Each axle end of our underwater crawler sits in a polycarbonate side plate, and the fitter must be able to shift it 1 mm forward or back to tension a belt. Design the piece between axle and plate. It must keep its setting and carry the axle screw's clamp without squeezing the plate.

Datum: the plate's inner face. The plate is 4 mm thick, with a reamed 12.00 mm seat whose centre lies 1 mm above the axle's middle setting. The axle end is 8 mm across, reaches 5.4 mm outward and is tapped M5; its screw has a 10 mm washer. A steel collar, 12 mm outside and 8.1 mm inside, bears from within at the datum. The belt pulls up to 280 N sideways. Salt water. 800 a year.

A bush with its bore off centre gives fine movement from one small piece. With a 1 mm throw, a quarter turn either way shifts the axle 1 mm; it also lifts it by up to 1 mm, which I accept.

It is turned from 316 bar, since it carries the clamp in sea water. The spigot is 4.3 mm long and the head 2 mm thick. Together they stand 0.9 mm past the axle's end, so the washer clamps steel against the collar. A 4 mm spigot would leave the plate free only if it is no thicker than 4 mm. The collar sits 1 mm off the seat's centre and overlaps the plate by up to 1 mm, and 4 mm polycarbonate sheet can run 0.2 mm thick; such a plate would be squeezed between collar and head. The longer spigot is pressed in until its end is flush with the plate's inner face, and the head then stands at least 0.1 mm off the plate.

The spigot measures 12.08 mm in the 12.00 mm seat. That grip presses with about 0.08 / 12 x 2,300 / 1.4 = 11 MPa, and at a friction of 0.2 it resists about 2 N m. The belt's 280 N at 1 mm turns it with only 0.28 N m. A small chamfer leads it in.

The 16 mm head has flats for a 13 mm spanner. The 8.1 mm bore leaves 1 mm of spigot at its thinnest.

CAD program (build123d, mm):

```python
"""Eccentric. Carries an axle's end in the side plate and takes its screw's clamp, steel on steel. Turned by its flats, it moves the axle up to 1 mm
either way to tension belt and track."""

from build123d import *

UP = (Align.CENTER, Align.CENTER, Align.MIN)
SHEET = 4
THROW, ECCENTRIC_D, ECCENTRIC_HEAD, ECCENTRIC_FLATS, ECCENTRIC_THICK, ECCENTRIC_BORE = 1, 12, 16, 13, 2, 8.1
ECCENTRIC_GRIP = 0.08  # its spigot is this much larger than its reamed seat in the side plate
ECCENTRIC_SPIGOT = SHEET + 0.3  # pressed in flush with the plate's inner face, it keeps the head off a sheet that runs 0.2 thick
ECCENTRIC = [(ECCENTRIC_D - 0.6, 0), (ECCENTRIC_D + ECCENTRIC_GRIP, 0.3), (ECCENTRIC_D + ECCENTRIC_GRIP, ECCENTRIC_SPIGOT), (ECCENTRIC_HEAD, ECCENTRIC_SPIGOT), (ECCENTRIC_HEAD, ECCENTRIC_SPIGOT + ECCENTRIC_THICK)]


def half_section(points):
    """The sketch of a turned piece, from diameters and heights."""
    with BuildSketch(Plane.XZ) as sketch:
        Polygon(*[(d / 2, z) for d, z in points], align=None)
    return sketch.sketch


def solid_section(points):
    return half_section([(0, points[0][1]), *points, (0, points[-1][1])])


with BuildPart() as part:
    revolve(solid_section(ECCENTRIC))
    Box(ECCENTRIC_FLATS, 2 * ECCENTRIC_HEAD, 2 * SHEET, align=UP, mode=Mode.INTERSECT)
    with Locations((0, -THROW)):
        Cylinder(ECCENTRIC_BORE / 2, 2 * SHEET, align=UP, mode=Mode.SUBTRACT)

result = part.part
```
